One part, two places in a robot's wrist drive. On the motor's 20-tooth HTD 5M pulley it has to keep the belt from running off the open end. On the 32-tooth pulley it only has to hold the pulley on its shaft.

Both shafts are 14 mm in diameter with an M4 thread in the end, and both pulleys stand 0.5 mm past the shaft. The 20-tooth one measures 30.7 mm over its teeth, and the belt's back stands 1.7 mm above that. A cover's inside is 5 mm beyond the pulleys' ends, and the M4 button head takes 2.2 of it. The belt leans on the part only lightly, at up to 6000 rpm, in a dry room. 800 a year, two per robot.

The belt's outside on the small pulley is 30.7 + 2 × 1.7 = 34.1 mm. A disc of 37.7 mm stands 1.8 mm above the belt's back, enough to catch it. On the 32-tooth pulley the same disc acts as a large washer, so one part number covers both ends.

The cover leaves 5 mm, of which the screw head takes 2.2. I choose 1.5 mm sheet, which leaves 1.3 mm of air. Since each pulley stands past its shaft, the disc clamps the pulley and not the shaft. The 4.5 mm hole fits the M4 screw and centres the disc well enough for a guide.

S235 resists the belt's rubbing better than aluminium would. It is laser-cut, flat, and zinc-plated.

CAD program (FreeCAD, mm):

```python
"""Small pulley flange."""

import math

import FreeCAD as App
import Part
from FreeCAD import Vector

CLEARANCE = {3: 3.4, 4: 4.5, 5: 5.5, 6: 6.6, 8: 9, 10: 11, 12: 13.5}

J5_MOTOR_END_SCREW = 4

BELT_PITCH = 5
J5_TEETH = (20, 32)
FLANGE_T = 1.5


def pulley_d(teeth):
    return round(teeth * BELT_PITCH / math.pi - 1.14, 2)


def pulley_flange(teeth):
    rim = Part.makeCylinder((pulley_d(teeth) + 7) / 2, FLANGE_T)
    hole = Part.makeCylinder(CLEARANCE[J5_MOTOR_END_SCREW] / 2, FLANGE_T + 2, Vector(0, 0, -1))
    return rim.cut(hole)


result = pulley_flange(J5_TEETH[0])
Part.show(result)
```
